Design the shaft that carries a rack pinion at one end and a belt pulley at the other, in the axis drives of a cutting gantry.

Along the axis, from one datum: a bought pinion, bore 12 with a 4 mm keyway, fills -29 to -7, and its teeth are centred at -20. Two 6001 bearings sit at -4 to 4 and 19 to 27, with a loose 15 mm ring between them. A second such ring follows, then a pulley, bore 12 with a 4 mm keyway, from 42 to 70. Both hubs must be held endwise, yet come off for service. The pinion's outer end has a recess, 17 wide and 4 deep, so its bore starts at -25, and nothing may stand out past -29, as a beam passes close by.

The teeth take 360 N of drive and 240 N of spring force, reversing constantly. Peak torque is 5.4 N m. There is fine metal dust about. Quantity: 600 a year.

The teeth overhang the first bearing by 20 mm. Their combined load is √(360² + 240²) = 433 N, so the shaft bends with 8.7 N m there, about 51 MPa on 12 mm. C45 carries that without hardening.

A 16 mm collar, 3 long, fills the gap between pinion and bearing and locates both. Everything else slides on from the two ends, so the rest can stay near 12 mm. The seats differ by hundredths: 12.01 under the bearings, for a tight fit, and 11.98 under pinion and pulley, so that they come off by hand. These seats are ground after turning. If they met the collar in sharp corners, a grinding wheel couldn't reach these: it would leave a fillet that can hold pinion and bearing off the collar. So the seat on each side of the collar has a relief groove, 1 wide and 0.2 deep, which runs out at 45° and has its bottom corners rounded to 0.2. The groove at the bearing is the worse loaded: 17 mm from the middle of the teeth, the shaft bends with 7.4 N m, about 48 MPa on 11.6 mm. Even if the notch triples that to 144 MPa, it stays below the 250 or so that unhardened C45 bears in constant reversal.

Each hub has a keyway 14 long and 2.5 deep, both on the same side, so they are milled in one clamping. Both ends stop 0.5 short of their hubs and have an M4 thread. A screw and washer then clamp the hub and not the shaft, and at the pinion they fit inside the recess.

The part in build123d (millimetres):

```python
"""Pinion shaft."""

from functools import cache
from build123d import *

PX = (1, 0, 0)
PY = (0, 1, 0)
PZ = (0, 0, 1)
NZ = (0, 0, -1)
DOWN = (Align.CENTER, Align.CENTER, Align.MAX)
PITCH = {3: 0.5, 4: 0.7, 5: 0.8, 6: 1.0, 8: 1.25, 12: 1.75, 16: 2.0}
TAP_DRILL = {3: 2.5, 4: 3.3, 5: 4.2, 6: 5.0, 8: 6.8, 12: 10.2, 16: 14.0}
LEAD_IN = 0.5
BEARINGS = {"6001": (12, 17.1, 28, 8), "608": (8, 12.5, 22, 7), "626": (6, 10.2, 19, 6)}  # bore, inner ring, outside, width
SHAFT_D, _, BEARING_D, BEARING_W = BEARINGS["6001"]
PINION_FROM = -29
PINION_HUB = -7
PINION_RECESS = 4
COLLAR_D = 16
RELIEF_W, RELIEF_DEPTH, RELIEF_R = 1, 0.2, 0.2  # grooves beside the collar, where the grinding wheel runs out
BEARING_LOW = -4
SPACER_L = 15
BEARING_HIGH = BEARING_LOW + BEARING_W + SPACER_L
SHAFT_THREAD = 10
JOURNAL_FIT, HUB_FIT = SHAFT_D + 0.01, SHAFT_D - 0.02  # ground: tight in the bearings, and sliding in pinion and pulley
PULLEY_LOW, PULLEY_L = BEARING_HIGH + BEARING_W + SPACER_L, 28
SHAFT_START = PINION_FROM + PINION_RECESS + 0.5
SHAFT_END = PULLEY_LOW + PULLEY_L - 0.5
KEY_W, KEY_L, KEY_DEPTH, KEYS_AT = 4, 14, 2.5, (PINION_HUB - 8.5, PULLEY_LOW + 11)  # DIN 6885


def seat(point, normal, along=None):
    """A place whose z points along the normal, and whose x points along."""
    return Location(Plane(origin=point, z_dir=normal, x_dir=along or (PY if abs(normal[0]) > 0.9 else PX)))


def drilled(d, normal, points, depth):
    """Holes that start at the points of a face with that normal."""
    with Locations(*[seat(p, normal) for p in points]):
        Cylinder(d / 2, depth, align=DOWN, mode=Mode.SUBTRACT)


def tapped(m, normal, points, depth, through=False):
    drilled(m, normal, points, depth)
    if not through:
        drilled(TAP_DRILL[m], normal, points, depth + 2.5 * PITCH[m])


def turned(*points, rounded=(), radius=0.0):
    """A half section (radius, z), ready to be revolved about z; some of its corners can be rounded."""
    with BuildSketch(Plane.XZ) as half:
        Polygon(*points, align=None)
        if rounded:
            fillet([half.vertices().sort_by_distance((*p, 0))[0] for p in rounded], radius)
    return half.sketch


@cache
def make_pinion_shaft():
    r, journal, collar, seats_end = HUB_FIT / 2, JOURNAL_FIT / 2, COLLAR_D / 2, BEARING_HIGH + BEARING_W
    # The bottoms of the relief grooves, which run out at 45 degrees
    at_pinion = [(r - RELIEF_DEPTH, PINION_HUB - RELIEF_W + RELIEF_DEPTH), (r - RELIEF_DEPTH, PINION_HUB)]
    at_bearing = [(journal - RELIEF_DEPTH, BEARING_LOW), (journal - RELIEF_DEPTH, BEARING_LOW + RELIEF_W - RELIEF_DEPTH)]
    with BuildPart() as shaft:
        revolve(turned((0, SHAFT_START), (r - LEAD_IN, SHAFT_START), (r, SHAFT_START + LEAD_IN), (r, PINION_HUB - RELIEF_W), *at_pinion, (collar, PINION_HUB), (collar, BEARING_LOW), *at_bearing, (journal, BEARING_LOW + RELIEF_W),
                       (journal, seats_end), (r, seats_end), (r, SHAFT_END - LEAD_IN), (r - LEAD_IN, SHAFT_END), (0, SHAFT_END), rounded=at_pinion + at_bearing, radius=RELIEF_R), Axis.Z)
        with BuildSketch(Plane.YZ.offset(SHAFT_D / 2 - KEY_DEPTH)):
            with Locations(*[(0, z) for z in KEYS_AT]):
                SlotOverall(KEY_L, KEY_W, rotation=90)
        extrude(amount=KEY_W, mode=Mode.SUBTRACT)
        tapped(4, PZ, [(0, 0, SHAFT_END)], SHAFT_THREAD)
        tapped(4, NZ, [(0, 0, SHAFT_START)], SHAFT_THREAD)
    return shaft.part


result = make_pinion_shaft()
```
